A chain guard lifts straight up off its machine. To clear the drive shaft, its back wall has a slot that is open at the bottom, and through it a finger could reach the chain. This part closes the slot from outside. Heights count from the shaft's axis.

- Shaft: 25 mm in diameter, turning at up to 50 rpm.
- Slot: 30 mm wide, with a half-round top centred on the axis, running down past −50 mm.
- Support: the flat top of a steel arm, at −50 mm and 50 mm wide, to which the part is welded. The arm sits on rubber and can move slightly. The machine's bed lies 4 mm under it.
- The part stands 1.5 mm behind the guard's wall; the gearbox begins 32.5 mm behind that wall's outer face.
- It must not touch shaft or guard, nor hinder lifting the guard.
- No load but a hand's push. One a year, indoors.

The slot has to stay open in the guard, so the cover belongs on the part that stays behind. A small upright plate on the arm is enough: S235, 3 mm thick, laser-cut, then welded and painted with the arm. That is stiff enough for a hand's push on a plate only 46 mm high.

It is 44 mm wide and overlaps the 30 mm slot by 7 mm on each side, so slight movement of the arm opens no gap. It also fits on the 50 mm arm with room for the weld.

The top edge lies 4 mm below the shaft's axis and has a round notch of 15 mm radius about that axis. This keeps 2.5 mm of clearance to the shaft, the same as the guard's own slot. The notch is 29 mm wide at its mouth, but the shield cannot go on from below: it would have to start 8.5 mm lower to pass under the shaft, and the bed leaves the arm only 4 mm. It goes on along the shaft, with the arm.

CAD program (CadQuery, mm):

```python
"""Slot shield. Stands on the torque arm behind the guard's slot.

Drawn lying flat: the shaft's axis is z, and +y is up.
"""

import cadquery as cq

SHAFT_D = 25
GEAR_FOOT = 50
HOOD_SLOT, SHIELD_W, SHIELD_T = SHAFT_D + 5, 44, 3  # the guard lifts off over the drive shaft; the shield stays

result = (
    cq.Workplane("XY")
    .moveTo(-SHIELD_W / 2, -GEAR_FOOT)
    .lineTo(SHIELD_W / 2, -GEAR_FOOT)
    .lineTo(SHIELD_W / 2, -4)
    .lineTo(-SHIELD_W / 2, -4)
    .close()
    .extrude(SHIELD_T)
    .cut(cq.Workplane("XY").circle(HOOD_SLOT / 2).extrude(SHIELD_T))
)
```
